- Joins a wheel to the frame of a 74 kg unmanned aircraft and must survive a 3 g landing: 650 N upward at the wheel.
- Datum: the wheel's axis, where it meets the leg's outer face.
- The 70 mm wheel runs outboard on an M8 bolt; its middle is 14 mm from that face.
- The frame offers a sloping seat, 35° from vertical, in a track 40.5 mm wide and 100 mm long. It has two M6 threads, at 183 mm inboard and 294 mm up, and at 226 mm inboard and 357 mm up.
- Between the two, the leg passes a shell slot of 54 × 20 mm.
- People lift the craft near the legs, and it lives outdoors on dry days.
- Four a year.

A flat bar fits the track and the narrow slot, and can be made with one bend. It is 40 mm wide and 8 mm thick.

The worst section is at the lower bolt, 194 mm inboard of the load. There 650 N gives 126 N·m, and with the 6.6 mm hole taken out the stress is 350 MPa. 6061 would yield at that. 7075-T6 holds to about 500 MPa, but a 6 mm bar would reach 630, so 8 mm stays.

7075 in this temper cracks in a tight bend, so the inside radius is 72 mm, nine times the thickness. The 35° bend leaves a 40 mm upright tab for the wheel bolt and a 370 mm arm for the seat.

The blank is cut flat with its holes and 10 mm corners, then bent. Sharp edges could cut the hands that lift the craft, so the whole outline has a 0.3 mm chamfer on both faces. The holes have none, since their edges are covered once the leg and its wheel are bolted on. The leg is painted once it is bent and chamfered, before it is bolted on.

The model, in CadQuery:

```python
"""Leg. X is up and Z inboard; the origin lies on the outer face where the bend begins, 22 mm above the wheel's axis."""

import math
import cadquery as cq

LEG_W = 40
LEG_T = 8
LEG_BEND_Z = 57
LEG_TAB = 40
LEG_FOLD = 35
LEG_R = 72
LEG_L = 370
LEG_CORNER = 10
SOCKET_L = 100
LEG_BOLTS = 76
TYRE_D = 70
CLEAR = {3: 3.4, 4: 4.5, 5: 5.5, 6: 6.6, 8: 9}
EDGE_BREAK = 0.3  # on the edges that a hand meets


def sin(angle):
    return math.sin(math.radians(angle))


def cos(angle):
    return math.cos(math.radians(angle))


def flap(t, radius, angle):
    """The underside of a flap that is folded up from X = 0, from where its bend ends."""
    return cq.Plane(
        origin=((radius + t) * sin(angle), 0, (radius + t) * (1 - cos(angle))),
        xDir=(cos(angle), 0, sin(angle)),
        normal=(-sin(angle), 0, cos(angle)),
    )


def bent_strip(width, t, radius, fold, corner, base, arm):
    """A strip with one bend. base and arm are each a length and its holes: distance from the bend, offset, diameter."""
    base_length, base_holes = base
    arm_length, arm_holes = arm
    underside = flap(t, radius, fold)
    strip = (
        cq.Workplane("XZ")
        .moveTo(-base_length, 0)
        .lineTo(0, 0)
        .tangentArcPoint((underside.origin.x, underside.origin.z), relative=False)
        .polarLine(arm_length, fold)
        .polarLine(t, fold + 90)
        .polarLine(arm_length, fold + 180)
        .tangentArcPoint((0, t), relative=False)
        .lineTo(-base_length, t)
        .close()
        .extrude(width / 2, both=True)
        .faces("<X or >X")
        .edges("not |Y")
        .fillet(corner)
    )
    tab = cq.Plane(origin=(0, 0, 0), xDir=(-1, 0, 0), normal=(0, 0, 1))
    for plane, holes in ((tab, base_holes), (underside, arm_holes)):
        for along, across, diameter in holes:
            strip = strip.cut(cq.Workplane(plane).moveTo(along, across).circle(diameter / 2).extrude(t))
    return strip


def leg_sizes():
    bolts = [(LEG_L - (SOCKET_L + way * LEG_BOLTS) / 2, 0, CLEAR[6]) for way in (1, -1)]
    return LEG_W, LEG_T, LEG_R, LEG_FOLD, LEG_CORNER, (LEG_TAB, [(LEG_BEND_Z - TYRE_D / 2, 0, CLEAR[8])]), (LEG_L, bolts)


blank = bent_strip(*leg_sizes())
# Each face's outline is smooth all round, so the chamfer follows it from the tab's end.
leg = blank.faces("<X").edges("|Y").chamfer(EDGE_BREAK)

result = leg
```
